A five-phase stepper motor's stator is a 61 mm stack of like sheets, which is also the motor's outer body. This is the repeating sheet.

Requirements, from the motor's axis:
- The rotor has 50 teeth at 7.2° and is 34.86 mm across; the bore is 35 mm.
- Ten coils, in five opposite pairs, must give steps of 0.72°.
- A 1.3 mm needle winds each coil through the bore.
- Four M3 screws pass at (±25.8, ±14.6).
- The outline stays inside a 60 mm square and clears M4 heads on a 50 mm square.
- Flux alternates at up to 3.3 kHz.
- The sheets must hold together as a stack before the screws go in.
- 2.42 million a year.

Alternating flux calls for thin insulated iron, and millions a year for a press tool: 0.5 mm M400-50A, stamped.

Ten poles stand at 36°, which is exactly five rotor pitches, so plain poles would all line up at once. I shift their tooth groups by 0, −2.88, 1.44, −1.44 and 2.88°, then repeat. Neighbours are then 0.6 of a pitch apart, opposite poles match, and each step is 0.72°. Every pole has four teeth.

The poles are 4.6 mm wide. The yoke carries half a pole's flux, and is at least 2.4 mm thick away from the screw holes. The shifts make the slot openings unequal; the narrowest is 2.6 mm, twice the needle.

Four half-sheared dimples, 1.6 mm across and 0.25 mm high, press into pits 0.02 mm smaller in the next sheet. The corners are cut back for the M4 heads.

The part in build123d (millimetres):

```python
"""Stator sheet."""

import math
from build123d import *

FRAME = 60
EAR, DIAGONAL = 18.9, 23.4  # half width of a side flat; where its shelf meets the diagonal face
EAR_R, SHELF_R = 1.8, 1.5
TIE_X, TIE_Y, TIE_HOLE_D = 25.8, 14.6, 3.4  # tie screws
SHEET_T = 0.5
STACK_INSET = 0.25  # the caps stand this much proud of the stack
BORE_D = 35
POLES, POLE_TEETH, ROTOR_TEETH = 10, 4, 50
POLE_PITCH, TOOTH_PITCH = 360 / POLES, 360 / ROTOR_TEETH
STEP = TOOTH_PITCH / POLES
SHOE_SHIFT = [n * STEP for n in (0, -4, 2, -2, 4)] * 2  # neighbouring poles are 0.6 of a tooth apart; opposite ones are one phase
SHOE_HALF = (POLE_TEETH - 0.6) * TOOTH_PITCH / 2
POLE_W, SHOE_BACK, YOKE, SLOT_R = 4.6, 19.2, 26, 0.5
GAP_W, GAP_H = 1.4, 1  # between two teeth
DIMPLE_D, DIMPLE_H, DIMPLE_GRIP = 1.6, 0.25, 0.02  # interlocks
UP = (Align.CENTER, Align.CENTER, Align.MIN)


def tan(angle):
    return math.tan(math.radians(angle))


def turned(x, y, angle):
    c, s = math.cos(math.radians(angle)), math.sin(math.radians(angle))
    return x * c - y * s, x * s + y * c


def corners(x, y):
    return [(x, y), (-x, y), (-x, -y), (x, -y)]


TIE_HOLES = corners(TIE_X, TIE_Y)
STATOR_DIMPLE_AT = corners(TIE_Y, TIE_X)


def body_corners(inset):
    """Corners of the body's cross section, each with its radius: four flats, and a recess behind each mounting hole."""
    half, ear, diagonal = FRAME / 2 - inset, EAR - inset, DIAGONAL - inset * (math.sqrt(2) - 1)
    quarter = [(half, ear, EAR_R - inset), (diagonal, ear, SHELF_R), (ear, diagonal, SHELF_R), (ear, half, EAR_R - inset)]
    return [(*turned(x, y, 90 * k), r) for k in range(4) for x, y, r in quarter]


def rounded_outline(points, z=0):
    """A face through (x, y, corner radius)."""
    with BuildSketch(Plane.XY.offset(z), mode=Mode.PRIVATE) as outline:
        Polygon(*[p[:2] for p in points], align=None)
        for radius in {p[2] for p in points} - {0}:
            fillet([v for v in outline.vertices() if any(r == radius and math.dist((v.X, v.Y), (x, y)) < 1e-4 for x, y, r in points)], radius)
    return outline.sketch


def slot_corners(k):
    """The winding slot between pole k and the next, with its opening into the bore: (x, y, corner radius), anticlockwise."""
    def side(pole, way):
        edge = SHOE_SHIFT[pole % POLES] + way * SHOE_HALF
        points = [(*turned(BORE_D / 2 - 1, 0, edge), 0), (SHOE_BACK, SHOE_BACK * tan(edge), SLOT_R / 2), (SHOE_BACK, way * POLE_W / 2, SLOT_R), (YOKE, way * POLE_W / 2, SLOT_R)]
        return [(*turned(x, y, pole * POLE_PITCH), r) for x, y, r in points]
    return side(k, 1) + [(*turned(YOKE, YOKE * tan(POLE_PITCH / 2), k * POLE_PITCH), SLOT_R)] + side(k + 1, -1)[::-1]


STATOR_GAP_ANGLES = [k * POLE_PITCH + SHOE_SHIFT[k] + (n - POLE_TEETH / 2) * TOOTH_PITCH for k in range(POLES) for n in range(1, POLE_TEETH)]


def stator_section():
    with BuildSketch(mode=Mode.PRIVATE) as section:
        add(rounded_outline(body_corners(STACK_INSET)))
        Circle(BORE_D / 2, mode=Mode.SUBTRACT)
        for k in range(POLES):
            add(rounded_outline(slot_corners(k)), mode=Mode.SUBTRACT)
        with Locations(*[Rot(0, 0, a) * Pos(BORE_D / 2, 0) for a in STATOR_GAP_ANGLES]):
            SlotOverall(2 * GAP_H, GAP_W, mode=Mode.SUBTRACT)
        with Locations(*TIE_HOLES):
            Circle(TIE_HOLE_D / 2, mode=Mode.SUBTRACT)
    return section.sketch


section = stator_section()
dimples = STATOR_DIMPLE_AT

with BuildPart() as sheet:
    extrude(section, amount=SHEET_T)
    with Locations(*[(x, y, SHEET_T) for x, y in dimples]):
        Cylinder(DIMPLE_D / 2, DIMPLE_H, align=UP)
    with Locations(*dimples):
        Cylinder((DIMPLE_D - DIMPLE_GRIP) / 2, DIMPLE_H, align=UP, mode=Mode.SUBTRACT)

result = sheet.part
```
